Where a robot's head tilts on its neck, the head's underside has a round opening, 52 mm across. This part fills it, so that nobody sees the hinge or gets a finger in. The datum is the point where the tilt axis crosses the neck's vertical axis.
- The opening's axis points down, and swings between 5 and 30 degrees toward the back as the head tilts.
- The part stays with the neck, between a collar 25 mm below the datum, 25.4 mm across at its top, and the hinge's fork, whose underside is 17 mm below.
- The 19.96 mm spindle has two keys there, 3 and 4 mm wide, 1.3 mm high.
- Hinge springs, 9 mm across, lie on the tilt axis and reach 29 mm to each side.
- It goes on from below the fork, before the spindle passes out through the opening.
- It shows below a white, glossy head. 20,000 a year.

Only a ball centred on the tilt axis keeps the same gap to the opening at every angle. So the shield is a bowl of 28 mm outer radius, 1.8 mm thick, moulded in white ABS from a polished cavity. At 56 mm across it is larger than the opening and stays inside the head.

The opening swings between 5 and 30 degrees, so the rim is cut square to the middle of that, 17.5 degrees: high at the back and low in front. It then covers both ends of the travel alike. The rim lies 5.6 mm from the tilt axis, which leaves 1.1 mm under the springs.

At the bottom the bowl thickens into a hub between collar and fork, with the collar's 25.4 mm diameter, so that the line runs on. Two unequal keyways let it fit one way round only, as the slanted rim requires. The gate sits at the back, inside the head.

The part in build123d (millimetres):

```python
"""Neck shield. z is the height above the desk: the brief's datum lies at (0, 0, 110). The robot's front is toward -y."""

import math
from build123d import *

THIN = 1.8
DRAFT = 1
BEARING = (20, 27, 4)
KEY_W = {-1: 3, 1: 4}
KEY_H = 1.3
STALK_R = 12.7
TILT_Z = 110
BALL_R = 28
SHIELD_LEAN = 17.5
SHIELD_RIM = 5.6
YOKE_Z = 93


def polar(r, angle):
    return r * math.cos(math.radians(angle)), r * math.sin(math.radians(angle))


def taper(depth, angle=DRAFT):
    return abs(depth) * math.tan(math.radians(angle))


SEAT_R = BEARING[0] / 2
STALK_TOP = TILT_Z - math.sqrt(BALL_R**2 - STALK_R**2)


def rib(a, b, tip, root, thick=1.2, draft=0.7):
    """A drafted wall along z from a to b, of that thickness at its tip."""
    along, middle = Vector(*b) - Vector(*a), (Vector(*a) + Vector(*b)) / 2
    ends = [(tip, 0), (root, 2 * taper(root - tip, draft))]
    return Solid.make_loft([Wire.make_rect(along.length + more, thick + more, Plane((middle.X, middle.Y, z), x_dir=along, z_dir=(0, 0, 1))) for z, more in ends], ruled=True)


def keyways(start, end):
    """The slots for the spindle's two keys, which fit one way round only."""
    return [rib((s * (SEAT_R - 1), 0), (s * (SEAT_R + KEY_H + 0.1), 0), start, end, wide + 0.2, 0.6) for s, wide in KEY_W.items()]


def shield_rim():
    return Plane(Pos(0, 0, TILT_Z) * Rot(SHIELD_LEAN, 0, 0) * Pos(0, 0, -SHIELD_RIM))


inner = BALL_R - THIN
with BuildPart() as shield:
    with BuildSketch(Plane.XZ):
        with BuildLine():
            ball = RadiusArc((STALK_R, STALK_TOP), (polar(BALL_R, 12)[0], TILT_Z + polar(BALL_R, 12)[1]), -BALL_R)
            room = RadiusArc((STALK_R + 0.15, TILT_Z - math.sqrt(inner**2 - (STALK_R + 0.15) ** 2)), (inner, TILT_Z - 1), -inner)
            Polyline(room @ 1, (inner + 0.08, (ball @ 1).Y), ball @ 1)
            Polyline(room @ 0, (STALK_R, YOKE_Z), (SEAT_R + 0.5, YOKE_Z), (SEAT_R + 0.22, YOKE_Z - 0.4), (SEAT_R + 0.12, STALK_TOP), ball @ 0)
        make_face()
    revolve(axis=Axis.Z)
    split(bisect_by=shield_rim(), keep=Keep.BOTTOM)
    add(keyways(STALK_TOP - 0.1, YOKE_Z), mode=Mode.SUBTRACT)

result = shield.part
```
